- A geared motor drives a robot's shoulder by a belt. This part supports the outer end of its shaft, beyond the pulley.
- Datum: the shaft's axis and the gear head's front face.
- Shaft: 12 mm, ending 36 mm from the face. Bearing to be carried: 12 x 24 x 6 mm, from 30 to 36 mm. Its outer ring begins at 20.2 mm diameter.
- Belt: its middle lies 13 mm from the face, and it pulls up to 650 N at stall.
- Four spacers, 10 mm across, stand on a 47.14 mm square and end 30 mm from the face. M5 screws pass through them into the head.
- The part goes in through an opening 60.8 x 61 mm with 4 mm corners.
- Two cover latches reach in beside it, 28.3 mm either side of the axis and up to 8 mm above and below it. As the cover snaps in or out, their tips bend about 0.9 mm toward the axis.
- 150 a year, indoors.

Taking the head's face as the other support, the bearing carries 650 x 13/33 = 256 N, and a plate on four spacers holds that easily. Alignment matters more, so I mill the plate from aluminium and bore the seat in the same clamping as the face that meets the spacers.

It is 8 mm thick: 6 mm for the bearing and a 2 mm lip behind it. The lip's hole is 20 mm, so it touches only the outer ring.

The outline is 57 mm square with 5 mm corners, which passes the opening with about 2 mm a side and still leaves 2.2 mm of metal outside the 5.5 mm screw holes. Those holes have 0.25 mm of play a side, so the plate settles on the shaft before it is tightened.

The latches would strike a plain square. A 12 mm radius scoop in each side narrows it to 48 mm at the waist and clears them by about 1.2 mm at their edges, and still by about 0.3 mm while they bend in.

CAD program (CadQuery, mm):

```python
"""Outrigger. Carries the shoulder drive's shaft beyond its pulley; its waist clears the hatch's latches.
The origin lies on the shaft's axis in the face that meets the spacers, 30 mm from the gear head's face; z points to the head."""

import cadquery as cq

BEARINGS = {"608": (8, 22, 7), "624": (4, 13, 5), "685": (5, 11, 5), "688": (8, 16, 5), "6805": (25, 37, 7), "6807": (35, 47, 7), "6816": (80, 100, 10), "6901": (12, 24, 6)}
NEMA23_PITCH = 47.14
OUTRIGGER, OUTRIGGER_R, OUTRIGGER_RELIEF, OUTRIGGER_WAIST = (57, 57, 8), 5, 20, (36, 12)  # outer bearing of the shoulder pulley

CLEARANCE = {3: 3.4, 4: 4.5, 5: 5.5, 6: 6.6}

_, seat, deep = BEARINGS["6901"]

plate = (
    cq.Workplane("XY")
    .rect(*OUTRIGGER[:2])
    .extrude(-OUTRIGGER[2])
    .edges("|Z")
    .fillet(OUTRIGGER_R)
    .faces(">Z")
    .workplane(origin=(0, 0, 0))
    .rarray(2 * OUTRIGGER_WAIST[0], 1, 2, 1)
    .circle(OUTRIGGER_WAIST[1])
    .cutThruAll()
)

plate = (
    plate.faces(">Z")
    .workplane(origin=(0, 0, 0))
    .cboreHole(OUTRIGGER_RELIEF, seat, deep)
    .faces(">Z")
    .edges(cq.selectors.NearestToPointSelector((0, 0, 0)))
    .chamfer(0.3)
)

plate = (
    plate.faces(">Z")
    .workplane(origin=(0, 0, 0))
    .rarray(NEMA23_PITCH, NEMA23_PITCH, 2, 2)
    .hole(CLEARANCE[5])
)

result = plate
```
